This is the first gear in the wing drive of a small flying toy. It sits on the motor's shaft and turns a nylon wheel.

- Shaft: 0.8 mm diameter, plain, standing 3.1 mm out of the motor's front face (the datum).
- Mating wheel: 46 teeth, module 0.3, 20 degrees, profile shift -0.4, centre distance 8.1 mm. Its teeth lie 1.5 to 2.7 mm ahead of the datum.
- A plate from 0 to 1 mm ahead of the datum has a 4 mm hole round the shaft.
- Ratio 5.75 to 1.
- 0.4 mN m at 20,000 rpm; 1 mN m when stalled.
- Nothing but the shaft may hold it, and there is no room for a screw.
- Greased, inside the body.
- Yearly need: 100,000.

The ratio and the centre distance call for 8 teeth. So few teeth would be deeply undercut, so I shift the profile by +0.4, which matches the wheel's -0.4 and keeps the centres at 8.1 mm. The addendum is cut to 0.9 module. That leaves a land of about 0.07 mm on the tooth tips, where a full addendum would come almost to a point.

It is moulded in acetal, which runs well against nylon. At stall the teeth carry 1 / 1.2 = 0.8 N.

Only a press fit drives it. The bore is 0.75 mm, held to 0.03 mm each way, so the grip on the shaft stays between 0.02 and 0.08 mm. About 0.57 mm of plastic remains under the teeth.

At 2.4 mm long and flush with the shaft's end, it overlaps the wheel at both sides. Its 3.2 mm tips clear the plate's hole, and 0.7 mm stays free before the motor. Both ends of the bore are chamfered for pressing.

The model, in CadQuery:

```python
"""Motor pinion. z = 0 is its front face, flush with the shaft's end; the motor's front face, the brief's datum, is at z = -3.1."""

import math
import cadquery as cq


def sin(a):
    return math.sin(math.radians(a))


def cos(a):
    return math.cos(math.radians(a))


def tan(a):
    return math.tan(math.radians(a))


def polar(r, a):
    return (r * cos(a), r * sin(a))


PRESS = 0.05  # the bore is so much smaller than the shaft
LEAD_IN = 0.15
MODULE, PRESSURE_ANGLE, BACKLASH = 0.3, 20, 0.06
PINION_TEETH = 8
SHIFT, STUB = 0.4, 0.9  # profile shift and addendum, in modules
PINION_T = 2.4
SHAFT_D = 0.8


def gear_outline(teeth, shift=0.0, addendum=1.0, turn=0.0):
    """Involute teeth; the first is centred on the bearing turn."""
    pitch_r = MODULE * teeth / 2
    base, tip, root = pitch_r * cos(PRESSURE_ANGLE), pitch_r + MODULE * (addendum + shift), pitch_r + MODULE * (shift - 1.25)
    thick = MODULE * (math.pi / 2 + 2 * shift * tan(PRESSURE_ANGLE)) - BACKLASH / 2

    def half_angle(r):
        involute = [math.tan(a) - a for a in (math.radians(PRESSURE_ANGLE), math.acos(min(base / r, 1)))]
        return math.degrees(thick / (2 * pitch_r) + involute[0] - involute[1])

    start = max(base, root)
    flank = (start, (start + tip) / 2, tip)
    outline = cq.Workplane("XY")
    for k in range(teeth):
        a = turn + k * 360 / teeth
        rising = [polar(r, a - half_angle(r)) for r in flank]
        falling = [polar(r, a + half_angle(r)) for r in reversed(flank)]
        foot = polar(root, a - half_angle(start))
        outline = outline.lineTo(*foot) if k else outline.moveTo(*foot)
        if start > root:
            outline = outline.lineTo(*rising[0])
        outline = outline.threePointArc(*rising[1:]).lineTo(*falling[0]).threePointArc(*falling[1:])
        if start > root:
            outline = outline.lineTo(*polar(root, a + half_angle(start)))
    return outline.close()


pinion = (
    gear_outline(PINION_TEETH, SHIFT, STUB)
    .extrude(-PINION_T)
    .faces(">Z")
    .workplane(origin=(0, 0, 0))
    .hole(SHAFT_D - PRESS)
    .edges("%CIRCLE")
    .filter(lambda e: abs(e.radius() - (SHAFT_D - PRESS) / 2) < 0.001)
    .chamfer(LEAD_IN)
)

result = pinion
```
